On the tail of a toy drone a small upright motor pushes air up or down to trim the pitch. Design its propeller.

- The motor reverses in flight, so thrust should be much the same both ways.
- Motor: 0.15 mN m at 35,000 rpm. Its plain steel shaft, 0.8 mm across, stands 3.8 mm out of the motor's face.
- A fin beside the motor ends 2.5 mm below that face; the blades pass over it.
- Ahead of the motor there is free room to a radius of 40 mm.
- It goes on by a straight push, must not creep off in either sense of thrust, and can be pulled off when broken.
- The end of the shaft must not be exposed to fingers.
- Blades survive being touched while they turn.
- One per craft, 100,000 a year.

Reversing thrust rules out a cambered blade, which works well one way only. These blades have flat middle surfaces, and leading and trailing edges are alike. Pitch runs from 28° near the root to 19° at the tip.

The diameter is 34 mm and the chord up to 6.3 mm, which is 5.8 mm seen from above. Polypropylene blades about 1 mm thick give way when touched.

For the fit I use a square bore, 0.72 mm across its flats, on the 0.8 mm round shaft. Only four narrow flats crush, so the push stays light and small errors of the tool matter less than in a round bore. The bore is 3.1 mm deep and closed by 0.9 mm of hub, which covers the shaft's end. The hub is 3.6 mm across and 4 mm high, with a rounded top.

Pushed home, the hub stands 0.7 mm off the motor. The mould parts along the middle of the blades, with the gate on top of the hub so that both fill alike.

CAD program (CadQuery, mm):

```python
"""Tail propeller. The origin is the middle of the hub, 2.7 mm above the motor's face; z points up, away from the motor."""

import math
import cadquery as cq

PRESS = 0.04  # interference at each flat of the bore, so twice this across the shaft
BLADE_LAND = 0.55
TAIL_PROP_R = 17.0
TAIL_HUB_D = 3.6
TAIL_HUB_HALF = 2.0
TAIL_BLADE = [(0, 1.3, -1.3, 0, 0, 0, 1.1), (3, 1.6, -1.6, 0, 26, 0, 1.1), (7, 2.6, -2.6, 0, 28, 0, 1.0), (12, 2.9, -2.9, 0, 23, 0, 0.9),
              (15.5, 2.3, -2.3, 0, 20, 0, 0.9), (TAIL_PROP_R, 0.8, -0.8, 0, 19, 0, 0.9)]
TAIL_SHAFT_D = 0.8


def between(rows, x):
    """The row at x, on curves that pass through the given rows and never overshoot them."""
    rates = [[(v - u) / (b[0] - a[0]) for u, v in zip(a, b)] for a, b in zip(rows, rows[1:])]
    slopes = [rates[0], *([2 * p * q / (p + q) if p * q > 0 else 0 for p, q in zip(a, b)] for a, b in zip(rates, rates[1:])), rates[-1]]
    k = min(max(sum(row[0] <= x for row in rows) - 1, 0), len(rows) - 2)
    h = rows[k + 1][0] - rows[k][0]
    t = (x - rows[k][0]) / h
    return [(1 + 2 * t) * (1 - t) ** 2 * a + t * (1 - t) ** 2 * h * p + t * t * (3 - 2 * t) * b + t * t * (t - 1) * h * q
            for a, b, p, q in zip(rows[k], rows[k + 1], slopes[k], slopes[k + 1])]


def blade_surface(rows, x, y):
    """Height of the blade's middle surface; the blade on -x is the one on +x turned half round."""
    _, _, _, rise, pitch, camber, _ = between(rows, min(abs(x), rows[-1][0]))
    return rise + math.copysign(1, x) * y * math.tan(math.radians(pitch)) - camber * y * y


def blades(rows, stations):
    sections = []
    for x in stations:
        _, lead, trail, _, _, _, thick = between(rows, abs(x))
        y0, y1 = (trail, lead) if x >= 0 else (-lead, -trail)
        faces = []
        for way in (1, -1):
            spots = [(y0 + (y1 - y0) * k / 4, (BLADE_LAND + (thick - BLADE_LAND) * (0, 0.85, 1, 0.85, 0)[k]) / 2) for k in range(5)]
            faces.append([cq.Vector(x, y, blade_surface(rows, x, y) + way * half) for y, half in spots])
        upper, lower = faces[0], faces[1][::-1]
        sections.append(cq.Wire.assembleEdges([
            cq.Edge.makeSpline(upper, parameters=[0.0, 1.0, 2.0, 3.0, 4.0]),
            cq.Edge.makeLine(upper[-1], lower[0]),
            cq.Edge.makeSpline(lower, parameters=[0.0, 1.0, 2.0, 3.0, 4.0]),
            cq.Edge.makeLine(lower[-1], upper[0]),
        ]))
    return cq.Solid.makeLoft(sections)


def span(radius, count):
    """Stations from tip to tip, closer together where the tips round off."""
    return [radius * math.sin(1.45 * k / count) / math.sin(1.45) for k in range(-count, count + 1)]


across = (0.8, 0.6, 0)  # turns the round face's seam away from the x and y axes
hub = (
    cq.Workplane(cq.Plane((0, 0, -TAIL_HUB_HALF), across, (0, 0, 1)))
    .circle(TAIL_HUB_D / 2)
    .extrude(2 * TAIL_HUB_HALF)
    .faces(">Z").edges().fillet(0.8)
)

bore = TAIL_SHAFT_D - 2 * PRESS  # a square bore: its four flats crush on the shaft
socket = (
    cq.Workplane("XY", origin=(0, 0, -TAIL_HUB_HALF))
    .rect(bore, bore)
    .extrude(2 * TAIL_HUB_HALF - 0.9)
)

propeller = cq.Workplane(obj=blades(TAIL_BLADE, span(TAIL_PROP_R, 10))).union(hub).cut(socket)

result = propeller
```
